- Sits between a lock nut and the inner ring of an angular-contact bearing on a small ball screw, and passes on the nut's clamping force.
- Common datum: the screw's axis.
- Screw journal: 8 mm. Bearing: 8 x 22 x 7 mm, inner ring 12.5 mm outside.
- Nut: 14 mm square, with its corners turned to 16.8 mm across, so that it turns freely in the cap's bore. It must not rub on the bearing's cage or outer ring.
- A fixed cap with a 19 mm bore surrounds the spacer.
- Axial space for it: up to 2 mm.
- Load: 360 N thrust on top of the clamping force, turning at 3,000 rpm.
- Yearly need: 100.

The nut is wider than the inner ring, so on its own it would reach over the cage. A ring 12 mm outside stays within the 12.5 mm inner ring, and 1.5 mm of length holds the nut clear.

The bore is 8.1 mm, so the ring slides over the journal and lets its faces do the aligning. Those faces matter most: if they are not parallel, the nut bends the screw. They are therefore ground after turning.

The thrust presses on π/4·(12² - 8.1²) = 62 mm², or 6 MPa, which plain C45 carries with ample room for the clamping force. The ring is turned from bar and blackened.

CAD program (build123d, mm):

```python
"""Z spacer."""

from functools import cache
from build123d import *

SPACER_L = 1.5
Z_FIXED_BEARING = (8, 22, 7)
Z_SPACER_D = 12


def ring(bore, outside, length, edge=0):
    with BuildPart() as part:
        with BuildSketch():
            Circle(outside / 2)
            Circle(bore / 2, mode=Mode.SUBTRACT)
        extrude(amount=length)
        if edge:
            chamfer(part.edges().filter_by(GeomType.CIRCLE), edge)
    return part.part


Z_SPACER = (Z_FIXED_BEARING[0] + 0.1, Z_SPACER_D, SPACER_L)


@cache
def make_z_spacer():
    return ring(*Z_SPACER)


result = make_z_spacer()
```
